- Sets the beat of a small clockwork without a hairspring: about 160 g mm² about its axis, with as little weight on the pivots as possible.
- Datum: the axis of its lever, x through the lever's two fixing studs.
- Lever: a 1.7 mm staff, and 1.5 mm studs at x = ±3.8 mm, which scatter by 0.1 mm.
- Swings 11° either way, stopped by two 2 mm posts at a radius of 9.5 mm, 24.4° either side of −x.
- Height: 2.6 mm above the lever's face, less 0.3 mm of float and 0.4 mm for the stud heads.
- The movement's own axis lies 13.8 mm away at −96°; nothing may pass 25.4 mm from it.
- A pinion of 1.9 mm radius stands 11.4 mm away at −30°.
- A wheel of 11.5 mm radius stands 21.6 mm away at −57°, from 0.9 mm above the lever's face upward.
- A pillar of 1.3 mm radius stands 10 mm away at 92°.
- Must be balanced. Damp air.
- 200,000 a year.

Inertia grows with the square of the radius, so the weight belongs far out. A plain round disc would meet the posts at a radius of 8.5 mm and need about 4.4 g for 160 g mm². Two lobes at 14 mm do it with about 1.5 g: each weighs 0.32 g, and the pair alone gives 128 g mm².

I stamp it from 1.5 mm steel strip and zinc plate it against damp. The lobes, 7.6 × 4 mm, are slanted by 55°. Laid straight out along the arm, their ends would reach 25.8 mm from the movement's axis at full swing, past the limit.

The arm is 2.4 mm wide where it meets the posts and widens to 4.8 mm round the studs. The bore fits the staff closely and centres the piece. The stud holes are slots along the arm, 1.8 × 1.6 mm, so they take up the studs' scatter and still key the disc.

CAD program (FreeCAD, mm):

```python
"""Inertia disc."""

import FreeCAD as App
import Part
from FreeCAD import Vector

STUD_SLOT_L, STUD_SLOT_W = 1.8, 1.6  # radial slots take up the scatter of the studs' spacing, and still key the piece; the bore centres it
STAFF_D = 1.7
DISC_T = 1.5
DISC_STUD_R = 3.8
DISC_HUB_W = 4.8
LOBE_R = 14
LOBE_L = 7.6
LOBE_W = 4
LOBE_SLANT = -55
WAIST_W = 2.4
DISC_BORE = STAFF_D + 0.05


def slot(length, width):
    """Round-ended bar along X, centred on the origin, DISC_T thick."""
    r = width / 2
    x = length / 2 - r
    wire = Part.Wire([
        Part.LineSegment(Vector(-x, -r, 0), Vector(x, -r, 0)).toShape(),
        Part.Arc(Vector(x, -r, 0), Vector(x + r, 0, 0), Vector(x, r, 0)).toShape(),
        Part.LineSegment(Vector(x, r, 0), Vector(-x, r, 0)).toShape(),
        Part.Arc(Vector(-x, r, 0), Vector(-x - r, 0, 0), Vector(-x, -r, 0)).toShape(),
    ])
    return Part.Face(wire).extrude(Vector(0, 0, DISC_T))


# The lever's inertia, cut away to two lobes so that little weight bears on the pivots; slanted, they swing within 25.4 mm of the movement's axis
waist = Part.makeBox(2 * LOBE_R, WAIST_W, DISC_T, Vector(-LOBE_R, -WAIST_W / 2, 0))
hub = slot(2 * DISC_STUD_R + DISC_HUB_W, DISC_HUB_W)
lobe = slot(LOBE_L, LOBE_W).rotated(Vector(0, 0, 0), Vector(0, 0, 1), LOBE_SLANT)
lobes = [lobe.translated(Vector(x, 0, 0)) for x in (LOBE_R, -LOBE_R)]
bore = Part.makeCylinder(DISC_BORE / 2, DISC_T)
stud_slot = slot(STUD_SLOT_L, STUD_SLOT_W)
stud_slots = [stud_slot.translated(Vector(x, 0, 0)) for x in (DISC_STUD_R, -DISC_STUD_R)]

disc = waist.multiFuse([hub] + lobes).removeSplitter()
corners = [
    e for e in disc.Edges
    if e.BoundBox.ZLength > DISC_T / 2
    and abs(abs(e.CenterOfMass.y) - WAIST_W / 2) < 0.01
]
disc = disc.makeFillet(1, corners)
disc = disc.cut([bore] + stud_slots)

result = disc
Part.show(result)
```
